One knob must lock two settings at once: a block's place along a forked bracket, and the place of a drive's carrying arm across it.

Datum: the bracket's upper face, at the block's centre; x along the bracket, z up.
- Bracket: 3 mm thick and 26 mm wide, with a 6 mm slot along its middle, open at one end.
- Carrying arm: 17 mm wide and 5 mm thick. It lies across the bracket, on its upper face, and slides through by 21 mm.
- Knob: M5 stud, 10 mm long, from above.
- Unlocked, both must slide by hand. Locked, neither may move or twist under 3 N·m about the arm's length.
- The block is pushed onto the bracket's tips by feel.
- 1,000 a year, used and wiped at every fitting.

Both members have to be squeezed together, so I let the knob press the arm straight onto the bracket while the block's foot is drawn up from below. One force then locks both.

The block is 26 mm along the bracket, 22 mm across and 17.3 mm high. Its 5.7 mm neck runs in the slot, with a 3 mm foot under the prongs. The arm's window is 17.3 mm wide, and its floor lies 0.3 mm below the bracket's face, so the arm touches the bracket and not the block. Long grooves and a close window keep the drive square before the knob is tight.

The roof is 6 mm thick, which gives the M5 thread more than one diameter. The grooves flare by 0.6 mm at both mouths to lead the tips in. The grooves and the thread suit milling from 6061-T6 bar, which I anodise against wear. The arm's window does not: even a 3 mm cutter would leave corners of 1.5 mm, and the arm's square edges would not pass them. So the window is wire-cut from a drilled hole before anodising, with corners of 0.3 mm at most.

The part in CadQuery (millimetres):

```python
"""Clamp block. Its neck runs in the fork's slot. The knob presses the cross arm onto the fork and draws the foot up under it, which locks both settings."""

import cadquery as cq

FORK_T = 3.0
FORK_SLOT = 6
BLOCK_L = 26
BLOCK_W = 22
BLOCK_FOOT = 3
BLOCK_ROOF = 6
SLIDE_PLAY = 0.3
CLAMP_RELIEF = 0.3
GROOVE_FLARE = (2, 0.6)
CROSS_T = 5.0
CROSS_NECK = 17
KNOB_STUD = (5.0, 10)
WINDOW_TOP = CROSS_T + CLAMP_RELIEF
BLOCK_TOP, BLOCK_UNDER = WINDOW_TOP + BLOCK_ROOF, -FORK_T - BLOCK_FOOT


def groove_flank(level, out):
    """Corners (x, z) along one flank of the block's grooves, which opens at both mouths."""
    return [(side * (BLOCK_L / 2 - back), level + out * more) for side, back, more in ((-1, 0, GROOVE_FLARE[1]), (-1, GROOVE_FLARE[0], 0), (1, GROOVE_FLARE[0], 0), (1, 0, GROOVE_FLARE[1]))]


neck = FORK_SLOT - SLIDE_PLAY
window = (
    cq.Workplane("XZ")
    .center(0, CROSS_T / 2)
    .rect(CROSS_NECK + SLIDE_PLAY, CROSS_T + 2 * CLAMP_RELIEF)
    .extrude(BLOCK_W, both=True)
)
groove = (
    cq.Workplane("XZ")
    .workplane(offset=neck / 2)
    .polyline(groove_flank(-FORK_T, -1) + groove_flank(CLAMP_RELIEF, 1)[::-1])
    .close()
    .extrude(BLOCK_W)
)
clamp = (
    cq.Workplane("XZ")
    .center(0, (BLOCK_TOP + BLOCK_UNDER) / 2)
    .rect(BLOCK_L, BLOCK_TOP - BLOCK_UNDER)
    .extrude(BLOCK_W / 2, both=True)
    .edges("|Y")
    .fillet(2)
    .cut(window)
    .cut(groove)
    .cut(groove.mirror("XZ"))
    .faces(">Z")
    .workplane(origin=(0, 0, BLOCK_TOP))
    .hole(KNOB_STUD[0], BLOCK_ROOF)  # M5
)

result = clamp
```
